An outdoor control box has its back and two sides folded from one 1.9 mm sheet: 316 mm wide and 110 mm deep outside, with 3.8 mm outer corner radii at the back. Design the piece that closes its upper end, watertight. From the middle of the back edge, with x to the right as you face the open front and y towards that front, three cable glands with M32 threads enter at x −90, 8 and 84, all at y 50; each has a 40 mm lock nut inside. A lid with a 20 mm skirt slips over the front and is held to this piece by two M4 screws at x ±100, y 102, put in from outside. The front edge presses into the lid's foam seal. Twelve are needed a year.

It must be tight at the walls, so I weld it along the back and both sides and leave only the front edge to the lid's seal. The same 1.9 mm DC01 sheet as the box welds without burning through one side first.

The plate is flat, 316 × 110 mm, and lies on the end of the folded wall. Its two rear corners are rounded to 3.8 mm to follow the bends, so the weld runs on without a step.

Three 32.4 mm holes pass the glands' threads. The lid's screws need threads that 1.9 mm sheet can't give, so two 5.4 mm holes take closed-end M4 clinch nuts, pressed in from inside, 8 mm behind the front edge. With open nuts the top wouldn't be watertight: both holes lie behind the lid's seal, and rain that creeps under the skirt could follow the threads into the box. A bead of sealant round each nut on the inside, laid after painting, stops what could creep past its shank. Closed nuts stand deeper in the box than open ones, but the glands' lock nuts are more than 25 mm away. Laser cutting makes the whole piece in one go, with no bends.

CAD program (FreeCAD, mm):

```python
"""Box top. The origin is the middle of the back edge, at half the thickness; z points down into the box."""

import FreeCAD as App
import Part
from FreeCAD import Vector

T2 = 1.9
CLINCH = {4: 5.4, 6: 8.7}
BOX = (316, 448, 110)
BOX_X = 274
BOX_Y = 1350
BOX_GLAND_X, BOX_GLAND_Y = 324, (1260, 1358, 1434)


def holes(d, *points):
    return [Part.makeCylinder(d / 2, T2 + 2, Vector(x, y, -T2 / 2 - 1)) for x, y in points]


BOX_LID_SCREWS, LID_SCREW_DROP = (-100, 100), 8
glands = True

half, depth = BOX[0] / 2, BOX[2]
end = Part.makeBox(2 * half, depth, T2, Vector(-half, 0, -T2 / 2))
corners = [e for e in end.Edges
           if abs(e.CenterOfMass.x) > half - 0.01 and e.CenterOfMass.y < 0.01]
end = end.makeFillet(2 * T2, corners)

cuts = holes(CLINCH[4], *[(x, depth - LID_SCREW_DROP) for x in BOX_LID_SCREWS])  # for closed-end clinch nuts, sealed round on the inside
if glands:
    cuts += holes(32.4, *[(y - BOX_Y, BOX_GLAND_X - BOX_X) for y in BOX_GLAND_Y])
end = end.cut(cuts)

result = end
Part.show(result)
```
